Inside a small air gripper, one piece both keeps the rod's O-ring in its gland and stops the closing stroke. Datum: the floor of a notch in the aluminium body; z up, on the rod's axis.

- Notch: 9.0 mm wide, open at front and back. A cover leaves a gap 7.0 mm deep from front to back, with its ceiling at z = 2.5.
- Below the floor: a 5 H7 seat 1.3 deep, with a lead-in that uses its top 0.26 mm. Then a taper, 0.24 mm long, from 5 mm down to a 4.72 mm gland, ending at z = −2.9. The 2.8 × 1 O-ring needs 1.4 mm of height.
- Rod: 2.96 mm, sliding; it must not touch.
- A 5.2 mm buffer under a 5.5 mm fork lands at z = 1.0. The fork comes down to z = 2.0.
- Loads: 8.5 N up from the seal at 8 bar; 17 N down at each stop, 100 N in an overload.
- The stop height must not shift.
- It is put in from above. Yearly need: 3,000.

The seal pushes up and the buffer lands on top, so any float would move the stop. The piece is therefore pressed in. Its nose is 5.04 mm and 1.5 long, gripping the 5 mm seat over about 0.9 mm, and its end leaves the O-ring exactly 1.4 mm.

The floor is 1 mm thick, which puts the landing face at the required height, and it rests on the notch, so stop loads go straight into the body. A 3.2 mm hole clears the rod by 0.12 mm a side.

Two ears rise to z = 2.4, 0.1 mm under the cover. Should the press fit ever let go, the piece can lift no further than that. They stand 6 mm apart, which clears fork and buffer. The saddle measures 8.9 × 6.6 mm, to drop freely into the notch.

It is milled from 6061-T6 bar, nose side first, then turned over for the ears.

The part in CadQuery (millimetres):

```python
"""Seal retainer. About the face that lies on the floor of the notch."""

import cadquery as cq

SEAM_Z = 24.9
EDGE_BREAK = 0.1
LEAD_IN = 0.3  # on bores, forks and spigots
PIVOT_Z = 33.8
CLOSE_STROKE = 0.2  # clamping reserve, 2 degrees past parallel
BUFFER_T = 1
NECK_L = 0.5
BEAD_L = 0.2
BEAD_H = NECK_L + BEAD_L  # under an overload the bead lands, before the buffer is crushed
CLIP_T = 0.8
CLIP_Z = 1
PLUG_Z = CLIP_Z + CLIP_T
PLUG_H = 4
PLUG_RECESS_H = 0.7
PISTON_GAP = 0.4  # the piston never meets the plug, so the air reaches its whole face
PISTON_Z = PLUG_Z + PLUG_H - PLUG_RECESS_H + PISTON_GAP + CLOSE_STROKE
PISTON_DECK_Z = 7.7
PISTON_H = PISTON_DECK_Z + BEAD_H
TONGUE_H = 4.5
TONGUE_ROOM_H = TONGUE_H + 0.2
FORK_ROOM_D = 6
ROD_Z = PISTON_Z + PISTON_H
ROD_PIN_Z = PIVOT_Z - ROD_Z
FORK_Z = ROD_PIN_Z - 4.5
CLOSE_BUFFER_Z = ROD_Z + FORK_Z - BUFFER_T
CLOSE_STOP_Z = CLOSE_BUFFER_Z - CLOSE_STROKE
NOTCH_W, RETAINER_PLAY = 9, 0.1
RETAINER_L, RETAINER_W, RETAINER_FLOOR = NOTCH_W - RETAINER_PLAY, 6.6, 1
NOTCH_Z = CLOSE_STOP_Z - RETAINER_FLOOR
RETAINER_H = SEAM_Z + TONGUE_ROOM_H - RETAINER_PLAY - NOTCH_Z
NOSE_SEAT_D = 5
NOSE_PRESS = 0.04
RETAINER_NOSE_D, RETAINER_NOSE_L, RETAINER_HOLE_D = NOSE_SEAT_D + NOSE_PRESS, 1.5, 3.2


retainer = cq.Workplane("XY").box(RETAINER_L, RETAINER_W, RETAINER_H, centered=(True, True, False))

# room for the fork and its buffer, between the ears
retainer = (
    retainer.faces(">Z").workplane(origin=(0, 0, 0))
    .rect(FORK_ROOM_D, RETAINER_W)
    .cutBlind(RETAINER_FLOOR - RETAINER_H)
)

# nose that closes the seal's gland, and clearance for the rod
retainer = (
    retainer.faces("<Z").workplane(origin=(0, 0, 0))
    .circle(RETAINER_NOSE_D / 2)
    .extrude(RETAINER_NOSE_L)
    .faces("<Z").edges().chamfer(LEAD_IN)
    .faces("<Z").workplane(origin=(0, 0, 0))
    .hole(RETAINER_HOLE_D)
)
retainer = retainer.edges("%CIRCLE").edges(cq.selectors.RadiusNthSelector(0)).chamfer(EDGE_BREAK)

result = retainer
```
